A lifting cylinder's rod ends in this part, which stands in a shoe and lets the frame above tilt by 11.5° any way. Four per platform, 400 a year.

Datum: the rod's end face, z up. The rod is Ø40, with an M20 x 1.5 thread 42 deep. The shoe has a Ø20 spherical socket centred at z = -24, open upward as a Ø20 bore that ends 7 above that centre. A snap ring of Ø1.6 wire, 5.1 above the centre, stands 0.8 into the bore and keeps the ball down.

Around the shoe is a cup whose rim, Ø70 inside and Ø76 outside, stands at z = -12. The shoe moves up to 17 off the cup's centre.

It carries 1,960 N down. Sideways it sees 950 N in use and must survive 6,450 N at the ball's centre, should a drive's thrust limit fail. It must be possible to tighten it with the rod finished and chromed. Greased, indoors.

Sideways thrust at the ball bends the neck, so the neck is short and tapers from Ø19 at the disc to Ø15 at the ball. At the root, 14.8 from the ball's centre, 6,450 N gives 95 N m and 142 MPa, well inside C45. The Ø15 end matters for tilt: at 11.5° its side reaches 9.6 from the axis at the socket's mouth, which is 10 in radius, and it clears the snap ring by 0.3.

The ball is Ø19.9, for 0.1 of play. A disc Ø58 seats on the rod's end. Its underside rises outward at 15° to a rim 4 thick. Tilted fully with the shoe 17 off centre, the underside still clears the cup's rim by 0.9; a flat one at the root's level would strike it.

Two Ø4 blind holes, 40 apart underneath, take a face spanner, so no tool touches the chrome. The M20 x 1.5 stud is 24 long with a relief. All is turned, stud first, but for the two holes, which are plunged with a Ø4 end mill; then it is blackened.

The model, in build123d:

```python
"""Foot. The tapered neck bears 6,450 N sideways at the ball's centre with a stress of 142 MPa."""

import math
from build123d import *

RELIEF_W = 3
RELIEF_DEPTH = 1.15
TIP_D = 20
FOOT_D, FOOT_RIM, FOOT_SLOPE = 58, 4, 15
FOOT_STUD_L, FOOT_ROOT, FOOT_FILLET, FOOT_NECK, FOOT_BALL, FOOT_BALL_Z = 24, 19, 3, 15, 20, 24
SPANNER_D, SPANNER_PITCH, SPANNER_FLOOR = 4, 40, 2  # for the face spanner that tightens the foot
BALL_PLAY = 0.1
HIGH = (Align.CENTER, Align.CENTER, Align.MAX)


def polar(d, angles):
    return [(d / 2 * math.cos(math.radians(a)), d / 2 * math.sin(math.radians(a))) for a in angles]


def outline(corners, plane=Plane.XY):
    """A closed sketch through corners (u, v) or (u, v, radius)."""
    with BuildSketch(plane) as shape:
        with BuildLine():
            Polyline(*[c[:2] for c in corners], close=True)
        make_face()
        for radius in {c[2] for c in corners if len(c) > 2}:
            spots = [c for c in corners if c[2:] == (radius,)]
            fillet([v for v in shape.vertices() if any(math.dist((v.X, v.Y), c[:2]) < 1e-4 for c in spots)], radius)
    return shape.sketch


def half(corners):
    """Half the section of a round piece, as (radius, z)."""
    return outline(corners, Plane.XZ)


FOOT_CONE_Z = -FOOT_RIM - (FOOT_D - FOOT_ROOT) / 2 * math.tan(math.radians(FOOT_SLOPE))
FOOT_NECK_Z = math.sqrt((FOOT_BALL - BALL_PLAY) ** 2 - FOOT_NECK ** 2) / 2 - FOOT_BALL_Z
FOOT_SHANK = [(FOOT_NECK / 2, FOOT_NECK_Z), (FOOT_ROOT / 2, FOOT_CONE_Z, FOOT_FILLET)]
SPANNER_HOLES = polar(SPANNER_PITCH, (0, 180))

stud, relief = TIP_D / 2, TIP_D / 2 - RELIEF_DEPTH
with BuildPart() as foot:
    revolve(half([(0, FOOT_NECK_Z), *FOOT_SHANK, (FOOT_D / 2, -FOOT_RIM), (FOOT_D / 2, -1), (FOOT_D / 2 - 1, 0), (relief, 0), (relief, RELIEF_W), (stud, RELIEF_W),
                  (stud, FOOT_STUD_L - RELIEF_DEPTH), (relief, FOOT_STUD_L), (0, FOOT_STUD_L)]), Axis.Z)
    with Locations((0, 0, -FOOT_BALL_Z)):
        Sphere((FOOT_BALL - BALL_PLAY) / 2)
    with Locations(*[(x, y, -SPANNER_FLOOR) for x, y in SPANNER_HOLES]):
        Cylinder(SPANNER_D / 2, FOOT_BALL_Z, align=HIGH, mode=Mode.SUBTRACT)

result = foot.part
```
